Twenty-four coloured lamps sit on a round circuit board at a radius of 72 mm, every 15°, and each lights one clear fin above it. This part must stop a lamp's colour from spilling into the next fin. The fins' ends are 3 mm thick and 11 mm long radially, and pass 4.9 mm above the board as the carousel turns. The board is 1.6 mm thick and 155 mm across. It has three 3.2 mm holes at a radius of 60 mm, the first 7.5° from a lamp, the others 120° apart. Inside a radius of 65 mm there is 10.7 mm of height. The part is hidden and carries nothing but itself; the yearly need is 40.

Since nobody sees it and nothing loads it, black ASA printed flat in coarse layers is the cheapest way to get 24 cells in one piece. The ring is 3.4 mm high, which leaves 1.5 mm under the fins' ends, so stacked tolerances can't make them touch.

Each cell is 8.4 mm radially by 15 mm round the circle. At a 72 mm radius the lamps are 18.8 mm apart, so at least 2.8 mm of black wall stands between neighbours.

Three bosses, 7.5 mm across, sit at the board's holes, inside the ring where there is height. They are 8.6 mm tall, so that a 9.5 mm tapping screw from under the board has 7.9 mm of thread and doesn't come out at the top. Short tabs tie them to the ring.

The part in CadQuery (millimetres):

```python
"""Baffle. A cell round each lamp keeps its colour to one fin"""

import math
import cadquery as cq


def polar(radius, angle, z=0.0):
    return (radius * math.cos(math.radians(angle)), radius * math.sin(math.radians(angle)), z)


def bolt_circle(radius, count, first, z=0.0):
    return [polar(radius, first + 360 * k / count, z) for k in range(count)]


POSITIONS = 24
STEP = 360 / POSITIONS
LAMP_R = 72
LIGHT_D = 155
BAFFLE_SCREWS = bolt_circle(60, 3, 7.5)
BAFFLE_ID, BAFFLE_H, BAFFLE_CELL, BAFFLE_BOSS_H = 131, 3.4, (8.4, 15), 8.6


baffle = (
    cq.Workplane("XY")
    .circle(LIGHT_D / 2 + 0.5)
    .circle(BAFFLE_ID / 2)
    .extrude(BAFFLE_H)
    .polarArray(LAMP_R - 0.2, 0, 360, POSITIONS)
    .rect(*BAFFLE_CELL)
    .cutBlind(BAFFLE_H)
    .polarArray(
        BAFFLE_SCREWS[0][0] / math.cos(math.radians(STEP / 2)) + 3, STEP / 2, 360, len(BAFFLE_SCREWS)
    )
    .rect(7, 6)
    .extrude(BAFFLE_H)
    .pushPoints(BAFFLE_SCREWS)
    .circle(7.5 / 2)
    .extrude(BAFFLE_BOSS_H)
    .pushPoints(BAFFLE_SCREWS)
    .circle(2.3 / 2)
    .cutBlind(BAFFLE_BOSS_H)
)

result = baffle
```
